A Type 2 charging connector earths the car through this contact. It must touch before any other and stay good for years. z is measured from the connector's rim into the handle.
- Car's pin: 6 mm. The power contacts begin at z = 13, and this one must begin clearly earlier.
- Housing: front lip ends at z = 9.5. Bore 8.6 mm there, widening to 9.3 mm at z = 42, then a step to 10.35 mm, which is 10.45 mm at z = 47.4.
- A plastic spigot with a 6 mm hole bears at z = 47, fitted after the contact, and holds it against the step.
- Wires: one 2.5 mm² core and one 0.5 mm² lead share the joint, made by hand tool behind z = 52.
- No water may pass along it into the handle.
- Pushing the pin in should take 15 N at most.
- 20,000 a year.

I turn it from phosphor bronze, which springs and conducts, and plate it with silver for a steady contact.

The mouth is at z = 10, 3 mm ahead of the power contacts. Two crossed slits, 0.6 mm wide and 24 mm long, make four fingers. The bore is 5.75 mm, so a 6 mm pin spreads each finger by only 0.125 mm over its length. Behind the contact band the bore opens to 6.4 mm, so the pin touches near the tips and the 0.8 mm walls can flex. I expect about 2 N from each finger. The push-in force is to be measured.

A 10.2 mm collar from z = 42 to 47 is held between step and spigot. Its groove, 8 mm at the root, takes an 8 x 1.5 O-ring, squeezed 20% in the housing.

The 4 mm barrel runs to z = 60, with a 2.4 mm hole 7 mm deep. Core and lead are crimped in it together, behind the spigot.

The model, in build123d:

```python
"""Earth socket."""

from build123d import *

UP = (Align.CENTER, Align.CENTER, Align.MIN)
COLLAR_Z = 42
COLLAR_END = 47
BARREL_END = 60
POWER = dict(tube=13.8, pin=6, mouth=13, body=8, bore=5.75, relief=6.4, slit=24, collar=10.2, root=8, cord=1.5, barrel=4, wire=2.4, hole=4.8)
EARTH = {**POWER, "mouth": 10, "hole": 6}
SLIT_W = 0.6
CRIMP_DEPTH = 7


def turned(*points):
    """A solid of revolution about z, from (diameter, z) points."""
    with BuildPart() as part:
        with BuildSketch(Plane.XZ):
            Polygon(*[(d / 2, z) for d, z in points], align=None)
        revolve(axis=Axis.Z)
    return part.part


def socket_groove(size):
    return [(COLLAR_Z + COLLAR_END) / 2 + s * 2 * size["cord"] / 3 for s in (-1, 1)]


def socket_bore(size):
    """(diameter, z) from the mouth to the floor. The bore is relieved behind its contact band."""
    mouth, bore, relief, floor = size["mouth"], size["bore"], size.get("relief"), size["mouth"] + size["slit"] + 1.5
    behind = [(bore, mouth + 3), (relief, mouth + 4.5), (relief, floor - 2), (bore, floor - 1.5)] if relief else []
    return [(bore + 0.8, mouth), (bore, mouth + 0.4), *behind, (bore, floor)]


size = EARTH

mouth, body, collar, root, groove, bore = size["mouth"], size["body"], size["collar"], size["root"], socket_groove(size), socket_bore(size)
with BuildPart() as socket:
    add(turned(*bore[::-1], (body, mouth), (body, COLLAR_Z), (collar, COLLAR_Z), (collar, groove[0]), (root, groove[0]), (root, groove[1]), (collar, groove[1]),
               (collar, COLLAR_END), (size["barrel"], COLLAR_END), (size["barrel"], BARREL_END), (0, BARREL_END), (0, bore[-1][1] + 0.3 * size["bore"])))
    with Locations((0, 0, BARREL_END)):
        Hole(size["wire"] / 2, CRIMP_DEPTH)
    with Locations((0, 0, mouth)):
        Box(collar, SLIT_W, size["slit"], align=UP, mode=Mode.SUBTRACT)
        Box(SLIT_W, collar, size["slit"], align=UP, mode=Mode.SUBTRACT)

result = socket.part
```
